- It holds the pivot of a suspension arm on a mobile robot.
- Datum: top of a 5 mm steel base plate, directly below the pivot; x along the robot, y across, z up.
- Pivot pin: 16 mm, along y, at z = 30.
- Arm: 24 thick, with a round hub 32 across. Bush flanges add 1 on each side and are 24 across. It swings 3° one way and 2° the other.
- The block stands in a wall opening 62 wide and 54 high. The base plate can be reached from below.
- At rest with full payload: 450 N up on the block, because the frame hangs on the pin, and 15 N m about x, because the wheel stands outboard of the arm. Allow three times both for shocks, and 200 N along x in a stop.
- Dry indoor use, 400 a year.

The outboard wheel tries to twist the arm out of line, so both ends of the pin need stiff support in line with each other. I mill a U-shaped block from 6061-T6 and ream both ears in one stroke.

The slot is 26.4 mm wide: arm and bush flanges take 26, and 0.4 is end play. Each ear is 12 mm thick. In a shock, 45 N m over the ears' 38.4 mm spacing adds 1,170 N to one ear's 675 N. On 16 x 12 mm that is about 10 MPa.

The floor is 8 mm thick, with R8.5 corners where the ears bend most. At the arm's edges they still leave nearly 2 mm below the hub.

Four blind M6 threads come up under the ears, 38 mm apart across, to resist the lift and the twist. In a shock the outboard pair holds 675 N and 1,184 N, about 930 N a screw, which M6 carries easily. Two 4 mm holes take spring pins that locate the block and carry the fore-and-aft load. At 50.4 wide and 46 high it fits the wall opening.

CAD program (CadQuery, mm):

```python
"""Pivot clevis."""

import cadquery as cq

PITCH = {3: 0.5, 4: 0.7, 5: 0.8, 6: 1, 8: 1.25}
DOWEL_D, DOWEL_L = 4, 8  # ISO 8752 spring pins, in drilled holes
BASE_Z = 25
BASE_T = 5
BASE_TOP = BASE_Z + BASE_T
PIVOT_Z = 60
ARM_T = 24
PIN_D = 16
BUSH_FLANGE_T = 1
CLEVIS_L, CLEVIS_EAR, CLEVIS_FLOOR, CLEVIS_R, END_PLAY = 32, 12, 8, 8.5, 0.4
CLEVIS_GAP = ARM_T + 2 * BUSH_FLANGE_T + END_PLAY
CLEVIS_W, PIN_H = CLEVIS_GAP + 2 * CLEVIS_EAR, PIVOT_Z - BASE_TOP
CLEVIS_SCREWS = [(a * 10, b * 19) for a in (-1, 1) for b in (-1, 1)]
CLEVIS_DOWELS = [(0, -19), (0, 19)]
BLIND_THREAD, BLIND_DRILL = 13, 17  # blind M6 holes


top = PIN_H + CLEVIS_L / 2
gap = (
    cq.Workplane("XY", origin=(0, 0, CLEVIS_FLOOR))
    .box(CLEVIS_L, CLEVIS_GAP, top, centered=(True, True, False))
)
pin = cq.Workplane("XZ", origin=(0, 0, PIN_H)).circle(PIN_D / 2).extrude(CLEVIS_W, both=True)

clevis = (
    cq.Workplane("XY")
    .box(CLEVIS_L, CLEVIS_W, top, centered=(True, True, False))
    .cut(gap)
    .edges("|X and >>Z[1]")
    .fillet(CLEVIS_R)
    .edges("|X and >Z")
    .fillet(1)
    .cut(pin)
)
clevis = (
    clevis.faces("<Z")
    .workplane(origin=(0, 0, 0))
    .pushPoints(CLEVIS_SCREWS)
    .hole(6, BLIND_THREAD)
    .pushPoints(CLEVIS_SCREWS)
    .hole(6 - PITCH[6], BLIND_DRILL)
    .pushPoints(CLEVIS_DOWELS)
    .hole(DOWEL_D, DOWEL_L - 1)
)

result = clevis
```
